A transformer's laminated core must be tied to earth at exactly one point, or it charges up beside the high-voltage coils. The connection runs from an M8 screw in the flat top of a steel clamp to a slot in the sheets of the upper yoke. Taking the screw's axis and the clamp's top as datum, the slot's near face lies 61 mm toward the core. The slot is 1 mm thick and 32 mm wide, open from 15 mm below the datum down to a floor at 66 mm. The clamps squeeze the sheets together after the part is in, but press on them only from 35 mm below the datum downward. It carries only a small charging current, in oil at 100 C, and cannot be reached again without lifting the cover. Two hundred a year.

Contact has to last without attention, so I let the clamps make it: a soft copper tongue lies between the sheets and is squeezed with them. Copper, 1 mm thick, fills the slot.

The strip is an L, laser-cut 30 wide and folded once. Its level leg lies on the clamp and runs 62 from the screw to the outside of the bend. The other leg drops 65 below the clamp's top. So 50 of it lies in the slot, and the tip stays 1 clear of the slot's floor. The clamps press on the lowest 65 - 35 = 30 of it, giving 30 x 30 = 900 mm2 of squeezed contact on each side, which is still ample for a small charging current. The width leaves 1 on either side.

A 9 mm hole takes the M8 screw, with 14 of strip beyond its centre so that the head bears fully. The fold has an inner radius of 1, equal to the thickness, which copper takes without cracking.

The model, in build123d:

```python
"""Earth strip. From its screw on the clamp across to the top yoke, where the clamps squeeze its end between the sheets."""

from build123d import *

CLEAR = {5: 5.5, 6: 6.6, 8: 9, 10: 11, 12: 14, 16: 18, 20: 22}
CORE_STEPS = ((250, 35), (230, 60), (200, 83), (170, 98), (130, 112), (90, 121))
ROD_X = 160
STRIP_W = 30
STRIP_T = 1
STRIP_TAIL = 14
STRIP_DROP = 65
STRIP_REACH = ROD_X - CORE_STEPS[3][1]

reach, drop, t = STRIP_REACH, STRIP_DROP, STRIP_T
with BuildPart() as part:
    with BuildSketch(Plane.XZ) as section:
        Polygon((STRIP_TAIL, 0), (STRIP_TAIL, t), (-reach, t), (-reach, -drop), (t - reach, -drop), (t - reach, 0), align=None)
        fillet(section.vertices().sort_by_distance((-reach, t, 0))[0], 2 * t)
        fillet(section.vertices().sort_by_distance((t - reach, 0, 0))[0], t)
    extrude(amount=STRIP_W / 2, both=True)
    Hole(CLEAR[8] / 2)

result = part.part
```
